A toy robot's electronics sit on a plate on its back and need a cover that children can't open without a tool. From the plate's rear face, lower edge and middle (x to the robot's left), the plate is 30.6 mm wide up to 27.4, 28.6 at 34.6 and 27.4 at its top, 36.6 up. Posts with 1.1 mm holes at x ±10.8, 21.4 up, carry a circuit board whose rear face is 12.2 back. On it are a switch at x −7.8, 10.8 up, whose 1.5 mm knob slides 2 sideways and ends 17.8 back; a charging socket 2.5 wide and 7.5 high at x 10.2, 29.5 up, ending 17.2 back; a lamp at x 4.2, 4.4 up; and a sounder at x −10.1, 16 up. A 7 mm motor stands at x 4.8, 4.7 back, its top 32 up, and mustn't leave its socket. Yearly: 200,000.

Switch and socket set the depth. At 17.1 mm the socket ends level with the back, and the knob stands 0.7 mm proud, enough for a fingertip. The cover is an ABS cup with 1.1 mm walls that follows the plate's outline, and its sides taper so that it leaves the mould straight backward. Every opening faces that way too, so no slide is needed.

Two screws of 1.4 mm keep children out. Their bosses, 4.6 mm across, reach in to the board and press it onto its posts, so the same screws hold both. The heads sit in 2.9 mm wells on 1 mm of plastic.

A 1 mm rib under the roof ends 0.25 mm above the motor and keeps it in its socket without another piece. The switch window is 4.4 by 2.2 mm, the socket's 3.1 by 8.1, which leaves 0.3 mm round it. One 1.5 mm hole shows the lamp, and five of 1.1 mm let the sound out.

The part in CadQuery (millimetres):

```python
"""Pack cover. x runs to the robot's left, y back from its waist's axis, z up from the floor; the plate's rear face is at y = 14.8, its lower edge at z = 38.6."""

import math
import cadquery as cq

WALL = 1.1
RIB = 1.0
DRAFT = 1.0
CLEAR = 1.6
WELL = 2.9
PACK_HALF, PACK_TOP_HALF, PACK_Z = 15.3, 14.3, (38.6, 75.2)
PACK_Y, PACK_BACK, PACK_CHAMFER = 13.7, 31.9, 1.8
COVER_SCREW = (10.8, 60.0)
BOARD_Y = 26.2
BOARD_T = 0.8
SWITCH_AT, SOCKET_AT, SOUNDER_AT, CHARGE_LAMP_AT = (-7.8, 49.4), (10.2, 68.1), (-10.1, 54.6), (4.2, 43.0)  # x, z on the board
MODULE = 0.3
PINION_TEETH = 9
WHEEL_TEETH = 40
WAIST_TEETH = 51
STAGE, LAST_STAGE = MODULE * (PINION_TEETH + WHEEL_TEETH) / 2, MODULE * (PINION_TEETH + WAIST_TEETH) / 2
BEARINGS = (90, 104, 27)  # direction from each axis to the next, from the waist to the motor
LID_Z = 53.5
MOTOR_D = 7
MOTOR_LONG = 16
SIDES = (1, -1)


def sin(a):
    return math.sin(math.radians(a))


def cos(a):
    return math.cos(math.radians(a))


def tan(a):
    return math.tan(math.radians(a))


def polar(r, a, about=(0, 0)):
    return about[0] + r * cos(a), about[1] + r * sin(a)


def both(half):
    """A symmetric outline from its left half."""
    return [*half, *[(-u, v) for u, v in half[::-1]]]


def rod(at, d, start, end, draft):
    """A boss or hole of diameter d at its start; with draft it narrows toward its end."""
    long = end - start
    return cq.Solid.makeCone(d / 2, d / 2 - long * tan(draft), long, cq.Vector(at[0], start, at[1]), cq.Vector(0, 1, 0))


GEAR_AXES = [polar(LAST_STAGE, BEARINGS[0])]
GEAR_AXES.append(polar(STAGE, BEARINGS[1], GEAR_AXES[0]))
MOTOR_AXIS = polar(STAGE, BEARINGS[2], GEAR_AXES[1])
PACK = both([(PACK_HALF, PACK_Z[0]), (PACK_HALF, 66), (PACK_TOP_HALF, 73.2), (PACK_TOP_HALF - 0.6, PACK_Z[1])])
PLATE_Y = PACK_Y + WALL


def pack_body(wall=0.0):
    start, shoulder = PLATE_Y - wall, PACK_BACK - PACK_CHAMFER - wall / 2
    outline = cq.Workplane("XZ", origin=(0, start, 0)).polyline(PACK).close()
    if wall:
        outline = outline.offset2D(-wall, "intersection")
    return (
        outline.extrude(start - shoulder, taper=DRAFT / 1.5)
        .faces(">Y").wires().toPending()
        .extrude(shoulder - (PACK_BACK - wall), taper=30)
    )


SWITCH_WINDOW, SOCKET_WINDOW = (4.4, 2.2), (3.1, 8.1)
LID_TOP = LID_Z + WALL
SCREWS = [(hand * COVER_SCREW[0], COVER_SCREW[1]) for hand in SIDES]

room = pack_body(WALL)
for at in SCREWS:
    room = room.cut(cq.Workplane(obj=rod(at, WELL + 1.7, BOARD_Y + BOARD_T, PACK_BACK, -DRAFT)))

# keeps the motor in its socket
rib_long = PACK_BACK - (MOTOR_AXIS[1] - 1.5)
rib_z = (LID_TOP + MOTOR_LONG + 0.25, 80)
spread = 2 * rib_long * tan(DRAFT / 2)
rib = (
    cq.Workplane("XZ", origin=(0, PACK_BACK, 0))
    .moveTo(MOTOR_AXIS[0] - MOTOR_D / 2 + 0.6, sum(rib_z) / 2)
    .rect(RIB + spread, rib_z[1] - rib_z[0] + spread)
    .extrude(rib_long, taper=DRAFT / 2)
)
room = room.cut(rib)

back = cq.Workplane("XZ", origin=(0, PACK_BACK + 1, 0))
cover = (
    pack_body()
    .cut(room)
    .copyWorkplane(back)
    .pushPoints(SCREWS).circle(CLEAR / 2)
    .cutBlind(PACK_BACK + 1 - BOARD_Y)
)
for at in SCREWS:
    cover = cover.cut(cq.Workplane(obj=rod(at, WELL, BOARD_Y + BOARD_T + 1.0, PACK_BACK + 1, -DRAFT)))

cover = (
    cover.copyWorkplane(back)
    .moveTo(*SWITCH_AT).rect(*SWITCH_WINDOW)
    .moveTo(*SOCKET_AT).rect(*SOCKET_WINDOW)
    .moveTo(*CHARGE_LAMP_AT).circle(1.5 / 2)
    .cutBlind(3)
)

# sound holes
cover = (
    cover.copyWorkplane(back)
    .pushPoints([polar(2.2 * bool(k), 90 * k + 45, SOUNDER_AT) for k in range(5)])
    .circle(1.1 / 2)
    .cutBlind(3)
)

result = cover
```
